The top cover of our vacuum gate valve comes off at each overhaul, and the joint under it needs a seal that air can't permeate. Design that seal; 400 a year for new valves, and each is used once.

Both faces are lapped stainless steel. The housing's top measures 240 × 73 mm, with an opening of 224 × 25.4 mm in the middle. From its centre, ten M8 screws stand at -110, -45, 20, 77 and 110 mm along and 27 mm to either side. Each pulls with 22 kN. Two 6 mm locating pins stand at -79 and 91 mm, in the rear row.

The screws pull on bars 19 mm wide that are joined to the housing along their inner edges only. The seal must keep these from tipping. Inside is 1e-10 mbar, outside is air, and the joint is baked at up to 250 °C.

Rubber lets air permeate, so this is soft OFHC copper, which has to flow into the lapped faces. A plain flat frame of this outline would see only 220 kN / 7,190 mm² = 31 MPa. Each side therefore has a raised lip, 0.5 mm wide and 0.15 mm high, that runs round the opening inside the screws.

Outside the screws, a straight heel of the same height and width runs along each long edge. Lip and heel support the bars on both sides of the screws, so they can't tip. Together they are 1,021 mm long: 220 kN / 1,021 mm = 215 N/mm, or 430 MPa on average.

The frame is 238 × 72.1 mm and 1.21 mm thick over the lips. Its 9 mm screw holes stay 0.95 mm clear of the lip. It is laser-cut from annealed sheet, and both sides are milled down beside lips and heels in one height. Silver plating protects the copper from oxidising in the bake.

The part in CadQuery (millimetres):

```python
"""Bonnet gasket. Silver-plated soft copper with a lip on each side, which bears 215 N/mm (430 MPa) between lapped faces.
Heels outside the screws keep the top bars from tipping"""

import cadquery as cq

GASKET_T, GASKET_X, GASKET_Y, GASKET_R, HEEL_Y = 1.21, 117, 21.3, 5, 35.8  # middle lines of the lips
LIP_W, LIP_H, GASKET_LAND = 0.5, 0.15, 1
SCREW_XS, DOWEL_XS, SCREW_Y = (-110, -45, 20, 77, 110), (-79, 91), 27
BONNET_SCREWS = [(x, y) for y in (-SCREW_Y, SCREW_Y) for x in SCREW_XS]


def lip_line(by):
    """The area within the gasket's sealing line, moved outward by so much, as thick as the gasket."""
    return (
        cq.Workplane("XY")
        .rect(2 * (GASKET_X + by), 2 * (GASKET_Y + by))
        .extrude(GASKET_T)
        .edges("|Z")
        .fillet(GASKET_R + by)
    )


def gasket_blank():
    return (
        cq.Workplane("XY", origin=(0, 0, LIP_H))
        .rect(2 * (GASKET_X + 2 * GASKET_LAND), 2 * HEEL_Y + LIP_W)
        .pushPoints(BONNET_SCREWS)
        .circle(9 / 2)
        .pushPoints([(x, SCREW_Y) for x in DOWEL_XS])
        .circle(6.3 / 2)
        .extrude(GASKET_T - 2 * LIP_H)
        .cut(lip_line(-LIP_W / 2 - GASKET_LAND))
    )


lip = lip_line(LIP_W / 2).cut(lip_line(-LIP_W / 2))
heels = (
    cq.Workplane("XY")
    .rarray(1, 2 * HEEL_Y, 1, 2)
    .rect(2 * (GASKET_X + 2 * GASKET_LAND), LIP_W)
    .extrude(GASKET_T)
)

result = gasket_blank().union(lip).union(heels)
```
